- Side plate of a toy bird's head. Two stand upright, 56 mm apart inside, and carry everything in the head.
- Datum: plate centre, u forward, w up, in mm. M3 screws and studs pass at (±35, 55), (25, -35), (35, -35), (-35, 45), (-35, -5), (25, 45), (5, 25), (5, 15), (-5, -5), (-15, -5), (-25, -35) and (-35, -55).
- A 3 mm wing shaft turns in it at (5, -35); its drive presses it there with up to 16 N.
- On one plate a servo hangs on the screws at u = -35, w = 45 and -5. At stall its link pulls it along u with 20 N, 47 mm in from the plate.
- Room: the chest board's top edge comes up to w = -59.3.
- Later models will reuse the plate on a 10 mm grid and will also bolt things to its centre lines.
- Bare circuit boards and leads lie close by. Indoor use.
- 20,000 a year.

Every screw position falls on one 10 mm grid, so I drill the whole grid instead of a bird's own pattern. Rows on both centre lines are added for the later models, which makes 13 x 9 holes of 3.2 mm.

The material is 1.6 mm FR4, drilled in stacks and routed. It insulates, so a loose lead cannot short on it, and a plate weighs about 24 g.

The edge lies 4 mm outside the last holes, giving 118 x 78 mm. That leaves 2.4 mm of material beside a hole and clears the chest board by 0.3 mm. The tightest web, between a centre row and its neighbour, is 1.8 mm.

The drive presses the shaft on its hole with 16 / (3 x 1.6) = 3.3 MPa, so it has no bush; wear is to be tested. The servo's pull bends the plate: 20 x 47 x 6 / (76 x 1.6²) = 29 MPa on average across a hole row, more beside the screws.

The part in CadQuery (millimetres):

```python
"""Main frame. Its x runs up the head (w) and its y along u; z = 0 is the inner face."""

import cadquery as cq

PITCH = 10
HOLE = 3.2
MARGIN = 4                          # last hole to the edge
LAMINATE = 1.6
MAIN_CORNER = 2


def row(count, pitch=PITCH):
    return [pitch * (k - (count - 1) / 2) for k in range(count)]


xs = row(12) + [0]
ys = row(8) + [0]

result = (
    cq.Workplane("XY")
    .box(2 * (max(xs) + MARGIN), 2 * (max(ys) + MARGIN), LAMINATE, centered=(True, True, False))
    .edges("|Z")
    .fillet(MAIN_CORNER)
    .faces(">Z")
    .workplane(origin=(0, 0, 0))
    .pushPoints([(x, y) for x in xs for y in ys])
    .hole(HOLE)
)
```
